Two of a drone's four rotors turn clockwise, seen from above, and each has two of these folding blades, so 6,000 are needed a year. A blade swings on a fixed 12 mm sleeve 42 mm from the shaft, and its tip runs at 546 mm. Its root lies between two 24 mm thrust washers whose faces are 9.4 mm apart, the lower one on a disc spring that holds the root up without play, and must clear a central block whose side is 21 mm from the pivot. In hover the pair lifts 126 N at 2,200 rpm on 6 N m; at most it lifts 230 N at 3,000 rpm. Crop spray, dust and sun reach it.

Glass-filled nylon, injection moulded, repeats a twisted section accurately enough for matched pairs and resists spray.

The blade runs 504 mm from its pivot. The chord is widest, 82 mm (79 mm in plan), about 115 mm out. Pitch falls from 16 degrees there to 5 at the tip, because the tip moves faster. Thickness goes from 6 mm at the root to 2 mm at the tip, which keeps mass inboard.

At about 0.13 kg, centred 0.24 m from the shaft, the blade pulls with 3.1 kN at 3,000 rpm. The neck beside the root has some 140 mm², so the mean tension is 22 MPa. Bending from lift adds to that, and fatigue has to be tested.

The root is a disc 34 mm across and 9.4 mm thick, bored 12.15 mm, and it clears the block by about 4 mm. Pockets in its underside thin the section so that it cools without sinks. A small flat on its edge takes the gate.

CAD program (CadQuery, mm):

```python
"""Clockwise blade. Z is the pivot's axis, from the root's mid-height up; X runs to the tip, and the shaft is at X = -42."""

from math import radians, sqrt, tan
import cadquery as cq

BLADE_PIVOT = 42
PROP_R = 546
ROOT_T = 9.4
BLADE_EDGE = 0.9
PIVOT_D = 12
BLADE_ROWS = [(6, 13.5, -13.5, 6, 0), (22, 16.5, -17.5, 6, 2), (45, 18.5, -26.5, 5.8, 10), (75, 22, -43, 5.5, 16), (115, 25, -54, 5.1, 16),
              (160, 25, -53, 4.8, 14), (210, 24, -50, 4.4, 12), (260, 23, -46, 4, 10), (310, 22, -41, 3.7, 8.5), (360, 20, -36, 3.4, 7.5),
              (405, 17, -31, 3.1, 6.5), (445, 13, -27, 2.8, 6), (478, 8, -23, 2.4, 5.5), (PROP_R - BLADE_PIVOT, 0, -20, 2, 5)]


def airfoil(row, hand, skin):
    """One side of a blade's section, from the leading edge: the top (skin = 1) or the underside (-1)."""
    x, lead, trail, thickness, pitch = row
    points = []
    for k in range(9):
        u = (k / 8) ** 2
        y = lead + (trail - lead) * u
        z = skin * (1.3 * (thickness - 0.3) * sqrt(u) * (1 - u) + BLADE_EDGE / 2 * u) + min(pitch, 8) / 50 * (lead - y) * (y - trail) / (lead - trail)
        points.append(cq.Vector(x, hand * y, z + y * tan(radians(pitch))))
    return cq.Edge.makeSpline(points, parameters=list(range(9)))


def section(row, hand):
    top, bottom = airfoil(row, hand, 1), airfoil(row, hand, -1)
    return cq.Wire.assembleEdges([top, cq.Edge.makeLine(top.endPoint(), bottom.endPoint()), bottom])


def blade_coring():
    depth = ROOT_T / 2 + 0.8
    cores = (
        cq.Workplane(origin=(0, 0, -ROOT_T / 2))
        .polarArray(11.6, 72, 216, 7)
        .circle(5.2 / 2)
        .extrude(depth, taper=2)
    )
    slot = (
        cq.Workplane(origin=(12.6, 0, -ROOT_T / 2))
        .placeSketch(cq.Sketch().rect(7.6, 4).vertices().fillet(1.9))
        .extrude(depth, taper=2)
    )
    return [cores] + [slot.rotate((0, 0, 0), (0, 0, 1), turn) for turn in (-36, 0, 36)]


def blade(hand):
    skins = cq.Workplane(obj=cq.Solid.makeLoft([section(row, hand) for row in BLADE_ROWS]))
    root = (
        cq.Workplane("XZ")
        .polyline([(0, -ROOT_T / 2), (16.6, -ROOT_T / 2), (17, -ROOT_T / 2 + 0.4), (17.1, 0), (17, ROOT_T / 2 - 0.4), (16.6, ROOT_T / 2), (0, ROOT_T / 2)])
        .close()
        .revolve(360, (0, 0, 0), (0, 1, 0))
        .rotate((0, 0, 0), (0, 0, 1), 180)
    )
    part = skins.union(root)
    part = part.cut(cq.Workplane().circle((PIVOT_D + 0.15) / 2).extrude(ROOT_T, both=True))
    part = part.cut(cq.Workplane(origin=(-18.02, 0, 0)).box(2, 8, 2 * ROOT_T))  # a flat for the gate
    for core in blade_coring():
        part = part.cut(core)
    return part


result = blade(-1)
```
